Wanted: a glowing frame round the viewing window of a candy machine, shaped like an animal's head with two round ears. One per machine, 1,200 a year.

Datum is the window's middle; x across, z up, in mm.

- Window 670 x 502, corner radius 45, cut in a 1.5 mm steel door.
- Free door area: x -397 to 409, z -356 to 428.
- M4 screws come from behind and reach up to 9.5 into the frame. Those round the window also clamp its glass. Places: x ±90 and ±270 at z ±281; x ±365 at z 0 and ±160; ears at x ±149, z 368.
- An LED strip, 8 wide and 2 thick, lies behind the frame; its lead comes through the door at (-333, 249).
- A 3 mm coloured face is glued on the front and leaves a lit border free.

Customers lean on it, and it is wiped daily.

The frame must spread light, hold threads and survive leaning, so it is one piece of 15 mm opal acrylic. A router cuts the outline, window, light grooves and screw holes from sheet with no mould to pay for.

The ring is 40 mm wide, 750 x 582 mm outside. Each ear is a 128 mm disc centred at (±149, 343) on a 112 mm neck, so it tops out at 407 mm, below the limit of 428.

The groove in the back runs 8 to 18 mm outside the window and is 4 mm deep, which leaves 2 mm between the strip and the door. It passes over the lead's hole at the corner.

This groove alone leaves the ears dark: their tops lie 138 mm from it, against 22 mm for the ring's edge, and opal acrylic scatters the light away long before that. So each ear has a groove of its own, 4 mm deep and 32 to 42 mm from the ear's middle. Its round edge then lies 22 mm from the groove, like the ring's, and 5 mm of acrylic is left to the ear's screw hole. A 10 mm wide channel at x ±149 takes the wires down to the ring's groove. The strip's designer is asked for about 230 mm more in each ear, of the zigzag kind that bends flat to a radius of 37 mm.

Sixteen M4 threads are 11 mm deep, more than the screws' 9.5 mm. The drill goes 13.1 mm in, leaving 1.9 mm of acrylic, so nothing breaks through the front.

The part in FreeCAD (millimetres):

```python
"""Bezel. An opal light guide: the strip in its back lights the edge that the face leaves free.

Drawn lying on its back: the origin is the window's middle on the door's face, y is the brief's z (up), and z points out of the door.
"""

import FreeCAD as App
import Part
from FreeCAD import Vector

WINDOW = (670, 502)
WINDOW_R = 45
BEZEL_W = 40
BEZEL_T = 15
EAR_X, EAR_Z, EAR_D, EAR_NECK = 149, 343, 128, 112  # from the window's middle
LED_GROOVE = (8, 18, 4)  # from and to, outside the window; depth
EAR_GROOVE = (32, 42)  # from and to, from the ear's middle; as deep as the window's
RETAINER_REACH = 30  # the screws round the window lie this far outside it
LONG_SCREWS, SHORT_SCREWS = (-270, -90, 90, 270), (-160, 0, 160)
BEZEL_SCREWS = [(x, side * (WINDOW[1] / 2 + RETAINER_REACH)) for side in (-1, 1) for x in LONG_SCREWS] + [(side * (WINDOW[0] / 2 + RETAINER_REACH), z) for side in (-1, 1) for z in SHORT_SCREWS]
EAR_SCREWS = [(side * EAR_X, EAR_Z + 25) for side in (-1, 1)]
PITCH = {3: 0.5, 4: 0.7, 5: 0.8, 6: 1, 8: 1.25}


def upright(shape):
    """The edges that run along z."""
    return [e for e in shape.Edges if e.BoundBox.ZLength > 1]


def holes(spots, d, depth):
    """Holes from the back into the material in front of it."""
    return [Part.makeCylinder(d / 2, depth, Vector(x, y, 0)) for x, y in spots]


def tapped(spots, d, depth):
    """Blind threads, drilled three pitches deeper."""
    return holes(spots, d, depth) + holes(spots, d - PITCH[d], depth + 3 * PITCH[d])


def round_window(more, t):
    w, h = WINDOW[0] + 2 * more, WINDOW[1] + 2 * more
    block = Part.makeBox(w, h, t, Vector(-w / 2, -h / 2, 0))
    return block.makeFillet(WINDOW_R + more, upright(block))


def window_ring(inner, outer, t):
    return round_window(outer, t).cut(round_window(inner, t))


def eared(t):
    ears = []
    for x in (-EAR_X, EAR_X):
        ears.append(Part.makeCylinder(EAR_D / 2, t, Vector(x, EAR_Z, 0)))
        ears.append(Part.makeBox(EAR_NECK, EAR_D / 2, t, Vector(x - EAR_NECK / 2, EAR_Z - EAR_D / 2, 0)))
    plate = round_window(BEZEL_W, t).multiFuse(ears).removeSplitter()
    corners = [e for e in upright(plate) if abs(abs(abs(e.CenterOfMass.x) - EAR_X) - EAR_NECK / 2) < 0.01]
    plate = plate.makeFillet(4, corners)
    return plate.cut(round_window(0, t))


def ear_grooves():
    """A ring for the strip in each ear, and a channel for its wires down to the window's groove."""
    near, far = EAR_GROOVE
    depth = LED_GROOVE[2]
    low, top = WINDOW[1] / 2 + sum(LED_GROOVE[:2]) / 2, EAR_Z - (near + far) / 2  # from the middle of one groove to that of the other
    grooves = []
    for x in (-EAR_X, EAR_X):
        middle = Vector(x, EAR_Z, 0)
        grooves.append(Part.makeCylinder(far, depth, middle).cut(Part.makeCylinder(near, depth, middle)))
        grooves.append(Part.makeBox(far - near, top - low, depth, Vector(x - (far - near) / 2, low, 0)))
    return grooves


bezel = eared(BEZEL_T)
bezel = bezel.cut(window_ring(*LED_GROOVE).multiFuse(ear_grooves()).removeSplitter())
bezel = bezel.cut(tapped(BEZEL_SCREWS + EAR_SCREWS, 4, 11))

result = bezel.removeSplitter()
Part.show(result)
```
